- Driven pulley on the hollow input shaft of a robot's forearm reducer.
- Shaft: Ø32 outside, Ø21 bore, with six M3 threads, 6 mm deep, on Ø27 in its end face.
- A cable tube, Ø20.2 at most, passes through the shaft and on through the pulley. It does not turn with them.
- Belt: HTD 3M, 6 mm wide, from a 28-tooth pulley. The stage must reduce 1.5:1.
- The belt's middle lies 1.5 mm beyond the shaft's end.
- Room along the axis: a wall 5 mm behind the shaft's end, and a plate 11 mm in front of it.
- Peak torque 1.1 Nm at up to 4,000 rpm.
- Dry, enclosed. 1,200 a year.

A ratio of 1.5 to a 28-tooth pulley asks for 42 teeth. The centre must stay open for the cable tube, and the rim over the shaft is too thin for a keyway. The pulley is bolted to the end of the shaft instead.

It is a cap: a Ø32 bore, 3.6 mm deep, centres it on the shaft, and a 5 mm web with a Ø21 hole lies against the end face. Six M3×10 screws pass the web and enter 5 mm of thread. At 1.1 Nm they share 1.1 / 0.0135 = 81 N, which friction between the web and the end face holds easily.

The width is 8.6 mm: flange 1.6, belt 6, room 1. That leaves 1.4 mm to the wall behind, and 3 mm between screw heads and plate. Under the tooth roots 2.4 mm of metal remains over the shaft. I turn it from 6061 bar, mill the grooves and anodise it.

The part in FreeCAD (millimetres):

```python
"""Roll pulley. The back of its flange is z = 0, the shaft's end lies at z = 3.6, and +z points away from the reducer."""

import FreeCAD as App
import Part
from FreeCAD import Vector
import math

CLEAR = {3: 3.4}
TEETH, PITCH = 42, 3
SHAFT, BORE = 32, 21  # hollow shaft of the reducer
INPUT_RING = (6, 27, 3)  # count, circle, screw; in the end of a hollow shaft
BELT_WIDTH, PITCH_LINE = 6, 0.38
GROOVE, GROOVE_FLANK = (1.28, 0.91, 0.3), 7  # HTD 3M: depth, root radius and tip radius; flank angle
PULLEY_FLANGE, PULLEY_RIM, PULLEY_WEB, BELT_ROOM = 1.6, 2, 5, 1
CHAMFER = 0.3


def polar(r, angle):
    return r * math.cos(math.radians(angle)), r * math.sin(math.radians(angle))


def ring(count, circle, first=0.5):
    return [polar(circle / 2, (k + first) * 360 / count) for k in range(count)]


def outline(corners, z):
    """The face inside straight lines that touch the round corners (u, v, radius), listed anticlockwise."""
    rounds = [(Vector(u, v, z), r) for u, v, r in corners]
    pairs = list(zip(rounds, rounds[1:] + rounds[:1]))
    normals = [math.atan2((b - a).y, (b - a).x) - math.acos((ra - rb) / (b - a).Length) for (a, ra), (b, rb) in pairs]

    def on(corner, angle):
        centre, r = corner
        return centre + Vector(r * math.cos(angle), r * math.sin(angle), 0)

    edges = []
    for k, (corner, following) in enumerate(pairs):
        hand = math.copysign(1, corner[1])
        turn = hand * (hand * (normals[k] - normals[k - 1]) % math.tau)
        edges.append(Part.Arc(*[on(corner, normals[k - 1] + turn * f) for f in (0, 0.5, 1)]).toShape())
        edges.append(Part.LineSegment(on(corner, normals[k]), on(following, normals[k])).toShape())
    return Part.Face(Part.Wire(edges))


def pulley_teeth(r):
    """Corners of the toothed outline: for each groove a round tip, the round root and the next tip."""
    depth, root, tip = GROOVE
    centre, flank = r - depth + root, math.radians(GROOVE_FLANK)
    half = GROOVE_FLANK + math.degrees(math.asin((root + tip - centre * math.sin(flank)) / (r - tip)))
    groove = (r - tip, -half, tip), (centre, 0, -root), (r - tip, half, tip)
    return [(*polar(reach, 360 * k / TEETH + angle), radius) for k in range(TEETH) for reach, angle, radius in groove]


radius = round(TEETH * PITCH / math.tau - PITCH_LINE, 2)
rim = radius + PULLEY_RIM
top = PULLEY_FLANGE + BELT_WIDTH + BELT_ROOM
shaft_end = top - PULLEY_WEB

# The blank
section = [
    (SHAFT / 2 + CHAMFER, 0),
    (rim, 0),
    (rim, top),
    (BORE / 2 + CHAMFER, top),
    (BORE / 2, top - CHAMFER),
    (BORE / 2, shaft_end),
    (SHAFT / 2, shaft_end),
    (SHAFT / 2, CHAMFER),
]
profile = Part.makePolygon([Vector(r, 0, z) for r, z in section + section[:1]])
wheel = Part.Face(profile).revolve(Vector(0, 0, 0), Vector(0, 0, 1), 360)

# The teeth, above the flange
toothed = outline(pulley_teeth(radius), PULLEY_FLANGE).extrude(Vector(0, 0, top))
around = Part.makeCylinder(rim + 1, top, Vector(0, 0, PULLEY_FLANGE)).cut(toothed)
wheel = wheel.cut(around)

# Screw holes into the end of the shaft
count, circle, screw = INPUT_RING
for x, y in ring(count, circle):
    wheel = wheel.cut(Part.makeCylinder(CLEAR[screw] / 2, PULLEY_WEB + 1, Vector(x, y, shaft_end - 0.5)))

result = wheel
Part.show(result)
```
